This shaft carries the tool flange of a small linear actuator out through the housing's front wall.

Datum: the carriage's front face, on the axis; z forward.

- Carriage: 8 mm pilot bore, 2 mm deep; M4 thread on the axis, 10 mm deep; 2 mm dowel at (3.8, 5), standing 3 mm proud
- Flange: seats at z = 24.5 in an 18 mm recess, with four M2.5 screws on 7 x 10.5 mm that reach in 6.2 mm, and a 2 mm dowel at (6.3, 0)
- A clamping ring of 18.1 mm bore slides on from the front and must be backed at z = 19.55
- Fixed bore of 21 mm from z = 6 to 12, not to be touched; the shaft moves 10 mm forward and 2 mm back
- Load: 45 N along the axis, with a 0.5 kg tool
- It is fitted from the front
- 200 a year; low mass

Turned 6061 is light and ample for 45 N. Pilot, shoulder, outside and collar are cut in one chucking, so they run true to each other.

The recess sets 18 mm, which leaves 1.5 mm of air in the fixed bore. One M4 screw on the axis holds the shaft. Its head sits deep inside, at z = 7.5, in a 7.5 mm bore from the front, so 16 mm of screw reaches 8.5 mm into the carriage. The four M2.5 threads, 7 mm deep, fit between this bore and the outside with at least 1.3 mm of wall.

A collar of 20 mm, 1.5 mm thick, has its front face at z = 19.55 and backs the ring.

The pilot is 1.8 mm long, so the shoulder seats before it bottoms. Round fits don't stop rotation, so each end has a 2 mm dowel hole off the axis. The flange then always stands at the same angle.

The model, in CadQuery:

```python
"""Shaft. Its shoulder lies on the carriage at z = 0."""

import cadquery as cq

PITCH = {2: 0.4, 2.5: 0.45, 3: 0.5, 4: 0.7, 5: 0.8, 8: 1}
CLEAR = {2: 2.4, 2.5: 2.9, 3: 3.4, 4: 4.5}
SEAT = {2.5: 5, 3: 6, 4: 7.5}  # counterbores
PIN_D = 2
PIN_L = 6
PROUD, PIN_DEPTH = 3, 3.5  # a dowel stands so far out of its seat, and the hole that takes it is so deep
SLIP = 0.03
LEAD_IN = 0.3
NOSE_Y = 9
PILOT_D = 8
PILOT_DEPTH = 2
PIN_AT = (3.8, 5)  # the shaft's dowel, from the axis
FLANGE_Y = -20.5
FLANGE_T = 5
FLANGE_SCREWS = [(a * 3.5, b * 5.25) for a in (-1, 1) for b in (-1, 1)]
SPIGOT_L = 2
FLANGE_PIN = (6.3, 0)  # clocks the flange on the shaft
SHAFT_D, SHAFT_SEAT, SHAFT_THREAD = 18, 7.5, 7
COLLAR_D, COLLAR_T = 20, 1.5  # backs the cuff ring
SHAFT_L = NOSE_Y - FLANGE_Y - FLANGE_T
BELLOWS_L = -FLANGE_Y - FLANGE_T - SPIGOT_L
BEAD, SQUEEZE = 1.2, 0.25
CUFF_RING_T = 2
CUFF_Y = BEAD - SQUEEZE - BELLOWS_L
COLLAR_Z = NOSE_Y - CUFF_Y - CUFF_RING_T


def tapped_hole(body, points, m, depth):
    """A blind thread, with the tap drill two pitches deeper."""
    body = body.pushPoints(points).hole(m, depth)
    return body.pushPoints(points).hole(m - PITCH[m], depth + 2 * PITCH[m])


def reamed_hole(body, points, d=PIN_D, depth=PIN_DEPTH, fit=SLIP):
    """A blind dowel hole, with the drill a little deeper."""
    body = body.pushPoints(points).hole(d + fit, depth)
    return body.pushPoints(points).hole(d - 0.2, depth + 0.6)


def pin_hole(body, points, d=PIN_D, depth=PIN_DEPTH, fit=SLIP):
    """The same with a lead-in."""
    body = reamed_hole(body, points, d, depth, fit)
    return body.pushPoints(points).cskHole(d + fit, d + fit + 2 * LEAD_IN, 90, depth)


top = cq.Workplane("XY", origin=(0, 0, SHAFT_L))
dowel = cq.Workplane(cq.Plane((*PIN_AT, 0), (1, 0, 0), (0, 0, -1)))
pilot = cq.Workplane("XY").circle((PILOT_D - SLIP) / 2).extrude(-(PILOT_DEPTH - 0.2))
collar = (
    cq.Workplane("XY", origin=(0, 0, COLLAR_Z))
    .circle(COLLAR_D / 2)
    .extrude(-COLLAR_T)
)

shaft = (
    cq.Workplane("XY")
    .circle((SHAFT_D - SLIP) / 2)
    .extrude(SHAFT_L)
    .union(pilot)
    .faces("<Z or >Z")
    .edges()
    .chamfer(LEAD_IN)
    .union(collar)
    .copyWorkplane(top)
    .pushPoints([(0, 0)])
    .cboreHole(CLEAR[4], SEAT[4], SHAFT_L - SHAFT_SEAT)
)
shaft = tapped_hole(shaft, FLANGE_SCREWS, 2.5, SHAFT_THREAD)
shaft = pin_hole(shaft, [FLANGE_PIN], depth=PIN_L - PROUD)
shaft = reamed_hole(shaft.copyWorkplane(dowel), [(0, 0)])

result = shaft
```
